We need the liquid chamber for a small double diaphragm pump, two per pump, 16,000 a year. One shape must serve both sides.

Take the diaphragm's mid-plane on the rod axis as datum, X outward, Z up. The diaphragm's rim is pressed to 1.3 thick, with a bead at radius 40.5 needing a groove 1.4 deep. A V-band grips an 89 mm rim, 3.5 thick at the edge, with a 25° flank. A moving plate 41 across reaches X 16, and its hexagon, 14.7 over the corners, reaches X 23.1.

Manifolds meet the chamber on the axis X 32, at Z −53.5 and Z +49.5, each with four 4.83 screws on a 33 mm square. A valve seat 30 across and 11.8 high at its rim lies half in each side of both joints. Above the lower seat, bored 9.5, a 12.7 ball must rise, and lumps of 0.5 must pass.

Inks, acids and alkalis at 5 to 50 °C, pulsing to 7 bar 200 times a minute.

PP stands these liquids and moulds cheaply, so the chamber is one PP moulding parted on its vertical middle plane, with slides for the dome, the flanges and the recess in the hub.

A sphere carries pressure with the least wall. At 39 outside radius and 3.7 thick the membrane stress is 0.7 × 37 / (2 × 3.7) = 3.5 MPa. Its centre lies 9.5 inboard of the diaphragm, so the mouth is the widest place and the core draws straight out. The corners of the plate's hexagon still clear the dome by nearly 2 at full stroke.

The dome runs into the V flange with a 10 mm radius, and the ribs end there at 20°. Points where pipes and ribs meet the rim still see an estimated 19 to 21 MPa, so the chamber needs an endurance test.

Four fingers over the lower seat guide the ball and stop it after 3.5 of lift, which opens 2.7 at the seat's edge. The flanges are 45 square, 9.5 thick and cored.

The model, in build123d:

```python
"""Outer chamber. The origin is on the rod axis, 34.5 inboard of the diaphragm's mid-plane; X points outward and Z up."""

from functools import cache
from math import cos, radians, sqrt, tan
from build123d import *

AXIS_Z = 89.5
VALVE_X, DIAPHRAGM_X = 66.5, 34.5
DRAFT = 0.6
FLANGE, FLANGE_T, FLANGE_R, SCREW_GRID, SCREW_HOLE = 45, 9.5, 6, 33, 5.6
JOINT_LOW, JOINT_UP = 36, 139
SEAT_D, SEAT_H, SEAT_BORE, BALL_D, LIFT = 30, 12, 9.5, 12.7, 3.5
CAGE_D, CAGE_BORE, PASSAGE, STOP_ANGLE = 27.2, 19.5, 11, 35
BALL_Z = SEAT_H / 2 + sqrt(BALL_D**2 - SEAT_BORE**2) / 2
RIM_R, RIM_T, MOUTH_R, NECK_R, WEDGE = 44.5, 3.5, 33.5, 35.5, 25
DOME_X, DOME_R, DOME_WALL, HUB_X, HUB_D = 25, 39, 3.7, 68.5, 17.5
DOME_BLEND, RIB_RUN_OUT = 10, 20  # the radius from the dome into its V flange, and the angle at which the ribs end in it
GRIP = 1.3
BEAD_R = 40.5
BEAD_H = 1.4
LIP_R = 6
WALL = 3.5
SUB = Mode.SUBTRACT
BASE = (Align.CENTER, Align.CENTER, Align.MIN)
FLIP = Rot(180, 0, 0)
TO_X = Rot(0, 90, 0)
TO_LEFT = Rot(0, -90, 0)
TO_FRONT = Rot(90, 0, 0)


def outline(points):
    """A face through (u, v) corners; a third number rounds that corner."""
    with BuildSketch() as sketch:
        Polygon(*[p[:2] for p in points], align=None)
        for u, v, radius in (p for p in points if len(p) == 3):
            fillet(sketch.vertices().sort_by_distance((u, v, 0))[0], radius)
    return sketch.sketch


def turned(profile):
    """A (radius, height) profile revolved about Z."""
    with BuildPart() as part:
        with BuildSketch(Plane.XZ):
            add(outline(profile))
        revolve(axis=Axis.Z)
    return part.part


def pin(d, length, draft=DRAFT):
    """A drafted core pin or boss standing on z = 0."""
    return turned([(0, 0), (d / 2, 0), (d / 2 - length * tan(radians(draft)), length), (0, length)])


def drafted(sketch, height, draft=DRAFT):
    """A sketch raised from z = 0, narrowing as it goes."""
    with BuildPart() as part:
        extrude(sketch, amount=height, taper=draft)
    return part.part


def box_face(width, height, radius=0, at=(0, 0)):
    with BuildSketch() as sketch:
        with Locations(at):
            RectangleRounded(width, height, radius) if radius else Rectangle(width, height)
    return sketch.sketch


def seam(edges, test):
    """The edges that pass the test along their whole length."""
    return edges.filter_by(lambda e: all(test(e @ t) for t in (0, 0.3, 0.5, 1)))


@cache
def flange(*neck):
    """A square flange standing on the joint, with a neck of that (radius, height) profile blended in."""
    with BuildPart() as part:
        add(TO_FRONT * drafted(box_face(FLANGE, 2 * FLANGE_T), FLANGE / 2))
        split(bisect_by=Plane.XY)
        fillet(seam(part.edges(), lambda p: min(abs(p.X), abs(p.Y)) > FLANGE / 2 - 1), FLANGE_R)
        fillet(seam(part.edges(), lambda p: p.Z > FLANGE_T - 1 and max(abs(p.X), abs(p.Y)) > FLANGE / 2 - 3), 1)
        add(turned([(0, 1), (neck[0][0], 1), *neck, (0, neck[-1][1])]))
        split(bisect_by=Plane.XZ)
        fillet(seam(part.edges(), lambda p: abs(p.Z - FLANGE_T) < 0.3 and abs(Vector(p.X, p.Y).length - neck[0][0]) < 0.01), 1.5)
        mirror(about=Plane.XZ)
    return part.part


@cache
def flange_core(reach, cage=0):
    """The room in a flange: seat pocket, screw holes, coring, and a passage or a ball cage so high."""
    floor, mouth, guide, throat = SEAT_H / 2, SEAT_D / 2 + 0.1, BALL_D / 2 + 0.4, SEAT_BORE / 2
    stop = lambda r: (r, BALL_Z + LIFT + (BALL_D / 2 / cos(radians(STOP_ANGLE)) - r) / tan(radians(STOP_ANGLE)))
    bore = [(guide + 0.2, floor), stop(guide), stop(throat), (throat - 0.35, reach)] if cage else [(PASSAGE / 2 + 0.2, floor), (PASSAGE / 2 - 0.1, reach)]
    with BuildPart() as core:
        if cage:
            add(turned([(0, floor), (CAGE_BORE / 2, floor), (CAGE_BORE / 2 - 0.2, cage), (3, cage + 4), (0, cage + 4)]))
            for angle in (45, -45):  # four fingers guide the ball and stop it
                with BuildSketch(Plane.XZ.rotated((0, 0, angle))):
                    Polygon((-1.15, 0), (1.15, 0), (1.45, reach), (-1.45, reach), align=None)
                extrude(amount=CAGE_D / 2, both=True, mode=SUB)
        add(turned([(0, 0), (mouth + 0.1, 0), (mouth, floor), *bore, (0, reach)]))
        with BuildSketch() as coring:
            Rectangle(FLANGE - 5.2, FLANGE - 5.2)
            Circle(mouth + 2.4, mode=SUB)
            with GridLocations(SCREW_GRID, SCREW_GRID, 2, 2):
                Circle(SCREW_HOLE / 2 + 3, mode=SUB)
            fillet([v for v in coring.vertices() if abs(v.Y) > 1], 0.8)
        extrude(amount=FLANGE_T - WALL, taper=1)
        with GridLocations(SCREW_GRID, SCREW_GRID, 2, 2):
            add(pin(SCREW_HOLE + 0.2, FLANGE_T + 0.5))
    return core.part


def rim(way, neck=NECK_R):
    """The profile of a V flange, from its bead groove to its neck; way is 1 outboard of the diaphragm and -1 inboard."""
    face, back = GRIP / 2, GRIP / 2 + RIM_T
    points = [(BEAD_R - 1.6, face), (BEAD_R - 1.1, face + BEAD_H), (BEAD_R + 1.1, face + BEAD_H), (BEAD_R + 1.6, face),
              (RIM_R, face), (RIM_R, back), (neck, back + (RIM_R - neck) * tan(radians(WEDGE)))]
    return [(r, DIAPHRAGM_X + way * x) for r, x in points]


CHAMBER_TOP = Pos(VALVE_X, 0, JOINT_UP - AXIS_Z) * FLIP
CHAMBER_FOOT = Pos(VALVE_X, 0, JOINT_LOW - AXIS_Z)
ELBOWS = [(23.5, 9.5), (-28.5, 10.5)]  # height and radius of the outlet and inlet pipes


@cache
def chamber_room():
    """The dome's inside with its rounded lip, and the two passages that its core forms."""
    face = DIAPHRAGM_X + GRIP / 2
    with BuildSketch() as section:
        with Locations((0, DOME_X)):
            Circle(DOME_R - DOME_WALL)
        split(bisect_by=Plane.ZX.offset(face))
        with Locations((0, face)):
            Rectangle(2 * BEAD_R, GRIP / 2, align=(Align.CENTER, Align.MAX))
        split(bisect_by=Plane.YZ)
        fillet(section.vertices().sort_by_distance((MOUTH_R, face, 0))[0], LIP_R)
    with BuildPart() as room:
        revolve(TO_X * TO_FRONT * section.sketch, Axis.X)
        for z, r in ELBOWS:
            for x, width, top in ((VALVE_X - 24, PASSAGE + 1.4, 30.6), (VALVE_X, PASSAGE + 0.8, 29.6), (VALVE_X + 4, 7, 27.5)):
                low = abs(z) + x - VALVE_X - (r - DOME_WALL) * sqrt(2)
                with BuildSketch(Plane.YZ.offset(x)):
                    with Locations((0, (top + low) / 2 * z / abs(z))):
                        RectangleRounded(width, top - low, min(width, top - low) * 0.45)
            loft(ruled=True)
    return room.part


def chamber_cores():
    return [CHAMBER_TOP * flange_core(JOINT_UP - AXIS_Z - 24.5), CHAMBER_FOOT * flange_core(AXIS_Z - JOINT_LOW - 24.5, 20)]


def hub_core():
    return Pos(HUB_X, 0, 0) * TO_LEFT * turned([(0, 0), (6.2, 0), (4.3, 1.2), (4.1, 5, 1), (0, 5)])


@cache
def make_outer_chamber():
    with BuildPart() as ribs:
        with Locations(Pos(DOME_X, 0, 0) * TO_X):
            Sphere(DOME_R + 3.2)
        add(Pos(DIAPHRAGM_X + 4, 0, 0) * TO_X * pin(2 * NECK_R + 3, HUB_X, RIB_RUN_OUT), mode=Mode.INTERSECT)
        add(TO_FRONT * drafted(box_face(4 * HUB_X, 3.2), RIM_R), mode=Mode.INTERSECT)
        fillet(seam(ribs.edges(), lambda p: abs(p.Z) > 0.5).filter_by(lambda e: e.center().X > DIAPHRAGM_X + 5 and e.center().Y < -1), 0.9)
        mirror(about=Plane.XZ)
    with BuildSketch() as shell:
        with Locations((0, DOME_X)):
            Circle(DOME_R)
        split(bisect_by=Plane.ZX.offset(DIAPHRAGM_X + 4))
        split(bisect_by=Plane.YZ)
        add(outline([(MOUTH_R - 2, DIAPHRAGM_X + GRIP / 2), *rim(1, MOUTH_R - 2)]))
        fillet(shell.vertices().sort_by_distance((*rim(1)[-1], 0))[0], DOME_BLEND)
    with BuildPart() as part:
        revolve(TO_X * TO_FRONT * shell.sketch, Axis.X)
        add(ribs)
        fillet(seam(part.edges(Select.NEW), lambda p: abs((p - Vector(DOME_X, 0, 0)).length - DOME_R) < 0.01), 1.5)
        add(TO_X * turned([(0, 55), (HUB_D / 2, 55), (HUB_D / 2, HUB_X, 1), (0, HUB_X)]))
        fillet(part.edges(Select.NEW), 1.5)
        with BuildSketch(Plane.XY.offset(-2.5)):
            with Locations((HUB_X - 5.3, 0)):
                RectangleRounded(10, 2.4, 1)
        extrude(amount=16, both=True)
        for (z, r), end in zip(ELBOWS, (JOINT_UP - AXIS_Z - 8, JOINT_LOW - AXIS_Z + 8)):
            way = z / abs(z)
            with BuildLine(Plane.XZ):
                FilletPolyline((VALVE_X, end), (VALVE_X, z), (VALVE_X - 15, z - 15 * way), radius=r + 1)
            with BuildSketch(Plane.XY.offset(end)):
                with Locations((VALVE_X, 0)):
                    Circle(r)
            sweep()
            with Locations(Pos(VALVE_X - 2, 0, 26 * way) * TO_LEFT):
                Cylinder(9, 24, align=BASE)
        add([CHAMBER_TOP * flange((ELBOWS[0][1] - 2.5, 12)), CHAMBER_FOOT * flange((CAGE_D / 2, 25, 2))])
        add([chamber_room(), hub_core(), *chamber_cores()], mode=SUB)
    return part.part


result = make_outer_chamber()
```
